We need the gear that turns a ball launcher's head 30° each way about a fixed 50 mm column. Heights count from the thrust washer it rests on, angles from the front: a PA6 idler (40 teeth, module 1, 20°) meshes at 180°, 54.15 mm from the axis, 9 to 16.5 mm up; the head's sleeve lands at 16.5 mm, with holes for 2.2 mm screws on a 30 mm radius at 0°, 55°, 115°, 245° and 305°; fixed pillars at ±42°, radius 31 to 40 mm and up to 11.5 mm high, end the travel; a 3.4 mm sensor slot at 265° and 33.6 mm radius, its floor at 4.5 mm, must switch at zero; and a fixed screw at 0°, from radius 34 mm outward and 17 mm up, must keep the gear from lifting. The motor holds 1.7 N m, a hand 3.7 N m at the stops. 3,000 a year.

The centre distance gives 68 teeth with the idler's 40, plus 0.15 mm of play. Only the rear needs teeth: 17 of them span 42° each way, 12° more than the travel. Acetal runs dry on the column and against the PA6 idler, and one moulding can hold every feature.

At 1.7 N m a tooth carries 1.7 / 0.034 = 50 N, or 50 / (7.5 × 0.43) = 16 MPa over its 7.5 mm width.

A 2.5 mm web joins the teeth to a hub that stands on the washer. The hub's bore is 50.4 mm at its foot and opens upward for draft. In front hangs a hollow vane, 12° to each side, which meets the pillars at exactly 30°.

The flag for the sensor is 33° long and ends at 265°. It therefore shades the slot over one whole side of the travel, and the controller knows which way zero lies. A rim to 37 mm radius passes 0.5 mm under the fixed screw at every sweep angle.

The sleeve's five screws bear on the web's underside. Their 4.2 mm heads reach in to 27.9 mm radius, but the fillet at the hub's root runs out to 28.9 mm and would hold them up to 0.5 mm off the web. Each hole therefore has a flat seat of 4.5 mm diameter through the fillet, level with the web's underside.

The part in build123d (millimetres):

```python
"""Sweep sector. The column's axis is z, the front is +x, and the top of the thrust washer lies at z = 829."""

import math
from build123d import *

WALL = 2.5
THIN_WALL = 2
DRAFT = 1
FINE_DRAFT = 0.6
CORNER_R = WALL / 2  # inside, where the walls of a moulding meet
THIN_CORNER_R = THIN_WALL / 2
CLEAR = {2: 2.4, 2.2: 2.5, 2.5: 2.8, 2.9: 3.2, 3: 3.4, 4: 4.5, 5: 5.5, 6: 6.6}
TUBE_D = 50
SWEEP_STOP = 30
VANE = 12  # half the angle of the sector's vane
COLUMN_PLAY = 0.4
THRUST_Z = 828
THRUST_T = 1
GEAR_MODULE = 1
SECTOR_TEETH = 68
GEAR_Z = 838
GEAR_TOP = 845.5
BACKLASH = 0.2
FLAG_R = 33.6  # the flag hangs from the sector, so that the sweep's zero is the head's in any mesh
FLAG_Z = 834.3
FLAG_ANGLE = 33
HOME_ANGLE = 265
SLEEVE_R = 33
SECTOR_SCREW_R = 30
SECTOR_SCREW_ANGLES = [0, 55, 115, 245, 305]
SECTOR_SEAT_D = 4.5  # under the screws' heads
CUT = Mode.SUBTRACT


def lean(height, draft=DRAFT):
    return abs(height) * math.tan(math.radians(draft))


def polar(radius, angle, centre=(0, 0)):
    return centre[0] + radius * math.cos(math.radians(angle)), centre[1] + radius * math.sin(math.radians(angle))


def outline(corners):
    """A face through corners (x, y) or (x, y, radius)."""
    with BuildSketch() as sketch:
        Polygon(*[corner[:2] for corner in corners], align=None)
        for x, y, *radius in corners:
            if radius and radius[0]:
                fillet(sketch.vertices().sort_by_distance((x, y, 0))[0], radius[0])
    return sketch.face()


def oblong(x0, x1, y0, y1, radius=0):
    return outline([(x0, y0, radius), (x1, y0, radius), (x1, y1, radius), (x0, y1, radius)])


def prism(face, z0, z1, draft=0):
    """The face raised from z0 to z1; with draft it narrows on the way."""
    solid = Solid.extrude(face.moved(Location((0, 0, z0))), (0, 0, z1 - z0))
    sides = [side for side in solid.faces() if abs(side.normal_at().Z) < 0.01]
    return solid.draft(sides, Plane((0, 0, z0), z_dir=(0, 0, z1 - z0)), draft) if draft else solid


def raise_outline(face, z0, z1, draft=DRAFT, mode=Mode.ADD):
    add(prism(face, z0, z1, draft), mode=mode)


def rounded_prism(face, z0, z1, draft, radius):
    """A prism whose end at z1 has rounded edges."""
    solid = prism(face, z0, z1, draft)
    return solid.fillet(radius, solid.faces().sort_by(Axis.Z)[-1 if z1 > z0 else 0].edges())


def posts(spots, root, tip, d, draft=FINE_DRAFT, mode=Mode.ADD):
    """Round posts or cores of diameter d at the tip, thicker toward the root."""
    plane = Plane((0, 0, root), x_dir=(1, 0, 0), z_dir=(0, 0, tip - root))
    height = abs(tip - root)
    post = Solid.make_cone(d / 2 + lean(height, draft), d / 2, height, plane) if draft else Solid.make_cylinder(d / 2, height, plane)
    with Locations(*spots):
        add(post, mode=mode)


def holes(spots, z0, z1, d):
    posts(spots, z0, z1, d, 0, CUT)


def turned(corners, centre=(0, 0)):
    """A solid of revolution about an upright axis, from corners (radius, z) or (radius, z, corner radius)."""
    return Solid.revolve(Plane.XZ * outline(corners), 360, Axis.Z).moved(Location(centre))


def footed_post(spot, root, tip, d, draft=FINE_DRAFT):
    """A round post of diameter d at the tip, which runs into the wall at its root with a fillet."""
    foot, buried = d / 2 + lean(tip - root, draft), root - math.copysign(0.5, tip - root)
    toe = foot + CORNER_R + 0.1
    return turned([(0, buried), (toe, buried), (toe, root), (foot, root, CORNER_R), (d / 2, tip), (0, tip)], spot)


def sector(r0, r1, a0, a1, centre=(0, 0)):
    with BuildSketch() as sketch:
        with BuildLine():
            ThreePointArc(*[polar(r1, a, centre) for a in (a0, (a0 + a1) / 2, a1)])
            ThreePointArc(*[polar(r0, a, centre) for a in (a0, (a0 + a1) / 2, a1)])
            for a in (a0, a1):
                Line(polar(r0, a, centre), polar(r1, a, centre))
        make_face()
    return sketch.face()


def disc(d, centre=(0, 0)):
    return Face(Wire.make_circle(d / 2)).moved(Location(centre))


def flank(module, teeth, steps=4):
    """Radius and half angle of an involute tooth of 20 degrees, from root to tip."""
    pitch = module * teeth / 2
    base, root, tip = pitch * math.cos(math.radians(20)), pitch - 1.25 * module, pitch + module
    involute = lambda r: math.tan(math.acos(base / r)) - math.acos(base / r)
    half = (math.pi * module - BACKLASH * module) / 4 / pitch + involute(pitch)
    start = max(base, root)
    points = [(r, math.degrees(half - involute(r))) for r in (start + (tip - start) * k / steps for k in range(steps + 1))]
    return ([(root, points[0][1])] if root < start - 0.05 else []) + points


def gear_face(teeth, angles=None):
    """Spur teeth at the given angles, all round if none are given; a sector closes through the axis."""
    side = flank(GEAR_MODULE, teeth, 2)
    whole = angles is None
    angles = [360 * k / teeth for k in range(teeth)] if whole else angles
    with BuildSketch() as sketch:
        with BuildLine():
            ends = []
            for angle in angles:
                rise, fall = ([polar(r, angle + way * half) for r, half in side] for way in (-1, 1))
                for points in (rise, fall):
                    ThreePointArc(*points[-3:])
                    if len(points) > 3:
                        Line(*points[:2])
                Line(rise[-1], fall[-1])
                ends += [rise[0], fall[0]]
            ends += [ends[0]] if whole else [(0, 0), (0, 0), ends[0]]
            for start, end in zip(ends[1::2], ends[2::2]):
                Line(start, end)
        make_face()
    return sketch.face()


def sector_screws():
    return [polar(SECTOR_SCREW_R, angle) for angle in SECTOR_SCREW_ANGLES]


foot, web, pitch = THRUST_Z + THRUST_T, GEAR_TOP - WALL, 360 / SECTOR_TEETH
rim, hub = GEAR_MODULE * SECTOR_TEETH / 2 - 1.25 * GEAR_MODULE, TUBE_D / 2 + WALL
with BuildPart() as gear:
    raise_outline(gear_face(SECTOR_TEETH, [180 + k * pitch for k in range(-8, 9)]), GEAR_Z, GEAR_TOP, 0)
    add(rounded_prism(disc(2 * (rim - 2.4) + 0.2), GEAR_Z, web, DRAFT, THIN_CORNER_R), mode=CUT)
    posts([(0, 0)], web, GEAR_TOP, 2 * rim - 0.2, 0)
    raise_outline(sector(rim - 2, SLEEVE_R + 4, -SWEEP_STOP - 14, SWEEP_STOP + 14), web, GEAR_TOP, 0)  # rim that runs under the thumb screw
    raise_outline(sector(hub - 1, SLEEVE_R + 4, -VANE, VANE), web, foot + 1, FINE_DRAFT)
    raise_outline(oblong(hub, SLEEVE_R + 1.5, -3.2, 3.2, 1), foot + 1, web, FINE_DRAFT, CUT)
    flag = (HOME_ANGLE - FLAG_ANGLE, HOME_ANGLE)  # it shades the home sensor on one side of zero
    raise_outline(sector(rim - 0.5, FLAG_R + 0.8, *flag), web, GEAR_TOP, 0)
    raise_outline(sector(FLAG_R - 0.8, FLAG_R + 0.8, *flag), web, FLAG_Z, FINE_DRAFT)
    add(footed_post((0, 0), web, foot, 2 * hub))
    posts([(0, 0)], GEAR_TOP, foot, TUBE_D + COLUMN_PLAY, mode=CUT)
    holes(sector_screws(), web, GEAR_TOP, CLEAR[2.2])
    holes(sector_screws(), web - CORNER_R, web, SECTOR_SEAT_D)  # flat seats through the fillet at the hub's root

result = gear.part
```
